This tube holds the glass, gel and plugs of a pH meter's replaceable electrode. Heights in mm from the meter's neck end, where it seats; up is positive.
- Neck: 12.2 bore, slots 4.2 (front) and 2.7 (rear) wide, 4.8 deep. Contact pins meet their sockets 3 before home; polarity must be settled earlier.
- Collar: clamps upwards on a 45° cone, 14.4 across at −1.5. Below it, a 12 × 1.5 O-ring lies in a 14.4 bore.
- Bulb: 6 across, centred at −43.5, 0.7 left of the axis, lowered in from above. Porous rod: 1.5 across, 2.8 right, ending at −41.
- Silicone plugs: 9.26 across, 6 high, standing at −37; 10.1 across, 4 high, standing at −12.
- Pin header: 9.8 across, closes the top at 4.5, with a 1.5 key at the front.
- Guard the bulb from knocks, enter a 15 mm mouth, read in 20 mm of water.
- 30,000 a year.

A user changes this electrode by hand, so the shell itself must refuse the wrong way round. Two tabs, 4 and 2.5 mm wide, stand 4.5 mm above the flange and enter their slots 1.5 mm before the pins touch.

It is injection moulded in ABS, which bears water and salt gel. The tube is 12 mm across under the flange, so the O-ring has 1.2 mm of space, a 20% squeeze. The flange's edge is a cone that matches the collar. A flat on it keeps the gate scar out of the way.

Inside, a 0.2 mm step stops the upper plug and a ledge stops the lower one. The ledge's opening is 8.1 × 6.7 mm, because the 6 mm bulb must pass through it and the porous rod must then fit beside the stem.

The guard ends at −48 mm, 1.5 mm beyond the bulb. Two slots, 3.6 mm wide at the tip and 9.5 mm high, let the sample reach bulb and rod well within 20 mm of liquid.

CAD program (OpenSCAD, mm):

```openscad
// Electrode shell.

$fn = 96;

CAP_LEAN = 1.5;  // degrees: the tabs' outer faces
DRAFT = 0.6;  // degrees: the tube inside and out, and the tabs' sides
LEAD_IN = 0.4;
PLAY = 0.1;
SHELL_GLAND = 1.2;
SHELL_D = 12;
SHELL_BORE = 9.6;
SHELL_TOP = 4.5;
SHELL_L = 48;
FLANGE_D = 15.2;
FLANGE_T = 1.5;
TABS = [[-1, 4], [1, 2.5]];  // side and width of the polarising tabs, which enter 1.5 ahead of the pins
TAB_H = 4.5;
TAB_R = 7.2;
LEDGE_Z = -37;
LEDGE_T = 1.2;
LEDGE_BORE = [8.1, 6.7];  // the bulb passes the ledge
GUARD_BORE = [9, 7.8];
GUARD_SLOT = 3.6;
BUNG_Z = -12;
BUNG_STEP = 0.2;
HEADER_D = 11;
HEADER_T = 2;
HEADER_KEY = 1.5;
SLOPE = tan(DRAFT);
LEAN = tan(CAP_LEAN);
GLAND_R = SHELL_D / 2 + SHELL_GLAND;
eps = 0.01;

function chamber_r(z) = SHELL_BORE / 2 - (SHELL_TOP - z) * SLOPE;
function mouth_r(z) = chamber_r(z) + BUNG_STEP;

outer = SHELL_D / 2;
flange = FLANGE_D / 2;
ledge = LEDGE_Z - LEDGE_T;
tip = outer - (SHELL_L - FLANGE_T) * SLOPE;
rim = outer - SHELL_TOP * SLOPE;
guard_h = SHELL_L + ledge;

// A slot along x, of overall size [length, width], that widens downwards by slope.
module slot(size, h, slope = 0) {
    hull()
        for (side = [-1, 1])
            translate([side * (size[0] - size[1]) / 2, 0, 0])
                cylinder(h = h, r1 = size[1] / 2 + h * slope, r2 = size[1] / 2);
}

module tab_profile(width) {
    top = width / 2 - TAB_H * SLOPE;
    shoulder = width / 2 - (TAB_H - LEAD_IN) * SLOPE;
    polygon([
        [-width / 2, 0], [width / 2, 0],
        [shoulder, TAB_H - LEAD_IN], [top - LEAD_IN, TAB_H],
        [-top + LEAD_IN, TAB_H], [-shoulder, TAB_H - LEAD_IN]
    ]);
}

// polarising tabs, chamfered to find their slots
module tabs() {
    intersection() {
        union()
            for (tab = TABS)
                translate([0, tab[0] * (1.5 * outer - 0.8), 0])
                    rotate([90, 0, 0])
                        linear_extrude(outer, center = true)
                            tab_profile(tab[1]);
        cylinder(h = TAB_H, r1 = TAB_R, r2 = TAB_R - TAB_H * LEAN);
    }
}

// tube, with a step for the bung, a ledge for the packing, and the flange's cone
module tube() {
    rotate_extrude()
        polygon([
            [mouth_r(SHELL_TOP), SHELL_TOP], [mouth_r(BUNG_Z), BUNG_Z],
            [chamber_r(BUNG_Z), BUNG_Z], [chamber_r(LEDGE_Z), LEDGE_Z],
            [0, LEDGE_Z], [0, -SHELL_L],
            [tip - LEAD_IN, -SHELL_L], [tip, 2 * LEAD_IN - SHELL_L],
            [outer, -FLANGE_T], [GLAND_R, -FLANGE_T],
            [flange, flange - GLAND_R - FLANGE_T], [flange, 0],
            [outer, 0], [rim, SHELL_TOP - LEAD_IN], [rim - LEAD_IN / 2, SHELL_TOP]
        ]);
}

// The guard slot's outline, rounded at the top and run out below the shell's end.
module guard_slot_profile() {
    h = guard_h - 0.3;
    run_out = 2;
    base = GUARD_SLOT / 2 + run_out * tan(2);
    top = GUARD_SLOT / 2 - h * tan(2);
    offset(r = 1) offset(delta = -1)
        polygon([[-base, -run_out], [base, -run_out], [top, h], [-top, h]]);
}

difference() {
    union() {
        tabs();
        tube();
    }

    // relief for the gate scar on the neck's end, a flat for the shell's own, and the header's keyway
    translate([outer, -3 / 2, -0.5])
        cube([2, 3, 0.5 + eps]);
    translate([-GLAND_R + PLAY - 2, -SHELL_D / 2, -2 * FLANGE_T])
        cube([2, SHELL_D, 2 * FLANGE_T + eps]);
    translate([-(HEADER_KEY + PLAY) / 2, -(HEADER_D / 2 + PLAY), SHELL_TOP - (HEADER_T / 2 + PLAY)])
        cube([HEADER_KEY + PLAY, HEADER_D / 2 + PLAY, HEADER_T / 2 + PLAY + eps]);

    // guard: a way for the bulb, room round it, and two slots that let the sample in
    translate([0, 0, ledge - eps])
        slot(LEDGE_BORE, LEDGE_T + 2 * eps);
    translate([0, 0, -SHELL_L - eps])
        slot(GUARD_BORE, guard_h + eps, SLOPE);
    translate([0, 0, -SHELL_L])
        rotate([90, 0, 90])
            linear_extrude(2 * SHELL_D, center = true)
                guard_slot_profile();
}
```
